A robot drops faulty parts inside a guarded cell, and they must slide out to a bin. Distances are from the middle of the cell's side rail, heights from the floor.

- Parts: up to 75 × 50 × 15 mm, 0.5 kg, painted or plated.
- Two upright steel cheeks on the rail carry the chute by welding. Their inner faces are 160 mm apart; they reach 27 mm to each side of the rail's middle and from 782 to 874 mm high.
- The robot drops each part, long side across, within the 65 mm just inside the rail's middle.
- The bin's rim is 500 mm high, and its near side 500 mm outside the rail.
- A flat lid, 160 mm wide, will be welded on top over the last 652 mm. The tunnel under it may be no more than 40 mm high, and no arm may reach through it to the robot.
- 20 a year.

Parts have to slide by themselves from about 890 mm down to the bin. A straight trough, 740 mm long and set at 29°, does that: its upper end lies 71 mm inside the rail and its lower end 576 mm outside, 531 mm above the floor. Parts slide if friction stays below tan 29° = 0.55, which the first painted samples must confirm.

The trough is a U folded from 2 mm DC01. It is 160 mm wide outside, to fit between the cheeks, and 156 mm inside, so a part with a 90 mm diagonal can turn without jamming. The sides are 38 mm high. Less the floor's 2 mm, that leaves a 36 mm tunnel under the lid: room for a part lying flat, but too low for one to stand on edge.

The 36 mm tunnel alone wouldn't keep an arm from the robot. Behind a slot more than 20 mm high, ISO 13857 asks for 850 mm to the danger, and the robot comes to the mouth, only 652 mm from the outlet: 198 mm too near. So a strip of the same sheet, 156 mm wide, is welded between the sides at the lower end before the lid goes on. It slopes from the lid down toward the outlet and leaves a gap of 19 mm, for which 120 mm is enough, and a 15 mm part still has 4 mm to spare. The first samples must also show that parts pass the strip.

The first 88 mm stay open as the mouth. With the lid welded on, the U becomes a closed box, which stiffens the long overhang.

CAD program (FreeCAD, mm):

```python
"""Reject chute, drawn level: its lower end is at x = 0, its upper end at x = -740, and the underside of its floor at z = 0."""

import FreeCAD as App
import Part
from FreeCAD import Vector

SKIN = 2
CHUTE_L = 740
CHUTE_HALF = 80
CHUTE_SIDE = 38
OUTLET_GAP = 19  # a slot under 20 mm keeps an arm out
STRIP_LINE = [(-50, CHUTE_SIDE - SKIN), (-1, SKIN + OUTLET_GAP)]  # the strip's underside, from the lid down to the outlet
t = SKIN
radius = 1.25 * t


def rounded_block(half, bottom, radius):
    """A block as long as the chute, up to the top of its sides, with its two long bottom edges rounded."""
    block = Part.makeBox(CHUTE_L, 2 * half, CHUTE_SIDE - bottom, Vector(-CHUTE_L, -half, bottom))
    edges = [e for e in block.Edges
             if abs(e.Length - CHUTE_L) < 1e-6 and abs(e.CenterOfMass.z - bottom) < 1e-6]
    return block.makeFillet(radius, edges)


channel = rounded_block(CHUTE_HALF, 0, radius + t).cut(rounded_block(CHUTE_HALF - t, t, radius))

# flat, and welded to both sides
half = CHUTE_HALF - SKIN
start, end = [Vector(x, -half, z) for x, z in STRIP_LINE]
way = (end - start).normalize()
up = Vector(0, -1, 0).cross(way) * t
outline = Part.makePolygon([start, end, end + up, start + up, start])
strip = Part.Face(outline).extrude(Vector(0, 2 * half, 0))

result = channel.fuse(strip).removeSplitter()
Part.show(result)
```
